This beam lies across an amphibious model lorry and holds down the front ends of its two float tanks. Measure x from the vehicle's centreline along the row of holes.

Everything pins on vertically, on an 8 mm grid:
- below: two rails at x = ±24, and the tank hoops at ±88 and ±136;
- above: cab posts at ±40 and ±48, and a sensor bracket at +80 and +104.

The pins need 4.9 mm holes with 6.2 mm counterbores, 0.8 mm deep, at both faces of a layer 8 mm high. A tank pushed right under lifts its pair of pins with 6 N in all. Between x = −20 and +20, boxes stand 12 mm ahead of the row and 12 mm behind it. Expect pool water. We need one a year.

The tanks' lift bends the beam upward, most at the rails: 6 N × 88 mm = 528 N mm. A plain beam 7.8 mm square keeps only 2.9 mm of material beside a pin hole, and less at the counterbores, so it would see about 23 MPa there.

I add a solid rib along the forward side, at the beam's full height, where no hole cuts it. It is 3.5 mm deep over the middle 64 mm and brings the stress down to about 9 MPa. From there it runs out at 2.5 degrees to nothing at x = ±112, midway between the hoop pins, so it fades as the bending does. It reaches 7.4 mm from the hole row, inside the 12 mm allowed.

The beam has 35 holes at 8 mm pitch, so members can pin on more. For a single piece it is printed in sintered nylon, and the holes are drilled to size afterwards.

CAD program (FreeCAD, mm):

```python
"""Cab beam. The origin is the centre of the end hole that the brief puts at x = -136; y points forward, z up."""

import math
import FreeCAD as App
import Part
from FreeCAD import Vector

Z = Vector(0, 0, 1)
PITCH = 8
BEAM = 7.8
HALF = BEAM / 2
HOLE, HOLE_LEAD_IN, COUNTERBORE, COUNTERBORE_DEPTH = 4.9, 0.3, 6.2, 0.8
SINTERED_HOLE = 4.85  # pin holes are drawn as sintered, and then drilled to the kit's size
BARB_ROOM = 1.6
CAB_RIB, CAB_RIB_TAPER = 3.5, 2.5  # its depth, and the angle at which it runs out
TANK_X = 112
HOOP_PINS = (-24, 24)


def turned(*points):
    """A body of revolution about z, from its (radius, z) outline."""
    outline = [Vector(r, 0, z) for r, z in points]
    face = Part.Face(Part.makePolygon(outline + outline[:1]))
    return face.revolve(Vector(0, 0, 0), Z, 360)


def pin_hole_cutter():
    land = HALF - COUNTERBORE_DEPTH
    end = land + BARB_ROOM
    side = [(SINTERED_HOLE / 2, land - HOLE_LEAD_IN), (HOLE / 2 + HOLE_LEAD_IN, land), (COUNTERBORE / 2, land), (COUNTERBORE / 2, end - 0.6), (HOLE / 2, end), (0, end)]
    return turned(*side, *[(r, -z) for r, z in reversed(side)])


def pin_holes(body, centres):
    """Kit pin holes, with a counterbore and a lead-in at both ends."""
    cutter = pin_hole_cutter()
    return body.cut([cutter.translated(centre) for centre in centres])


def holes_between(a, b):
    return (b - a) // PITCH + 1


reach = TANK_X + HOOP_PINS[1]
holes = holes_between(-reach, reach)
length = (holes - 1) * PITCH
run_out = CAB_RIB / math.tan(math.radians(CAB_RIB_TAPER))

back = Part.makePolygon([Vector(0, -HALF, -HALF), Vector(length, -HALF, -HALF)])
right_end = Part.Arc(Vector(length, -HALF, -HALF), Vector(length + HALF, 0, -HALF), Vector(length, HALF, -HALF)).toShape()
# a rib along its forward side carries the tanks' lift
front = Part.makePolygon([
    Vector(length, HALF, -HALF),
    Vector(reach + TANK_X, HALF, -HALF),
    Vector(reach + TANK_X - run_out, HALF + CAB_RIB, -HALF),
    Vector(reach - TANK_X + run_out, HALF + CAB_RIB, -HALF),
    Vector(reach - TANK_X, HALF, -HALF),
    Vector(0, HALF, -HALF),
])
left_end = Part.Arc(Vector(0, HALF, -HALF), Vector(-HALF, 0, -HALF), Vector(0, -HALF, -HALF)).toShape()
outline = Part.Wire(back.Edges + [right_end] + front.Edges + [left_end])
part = Part.Face(outline).extrude(Z * BEAM)

result = pin_holes(part, [Vector(k * PITCH, 0, 0) for k in range(holes)])
Part.show(result)
```
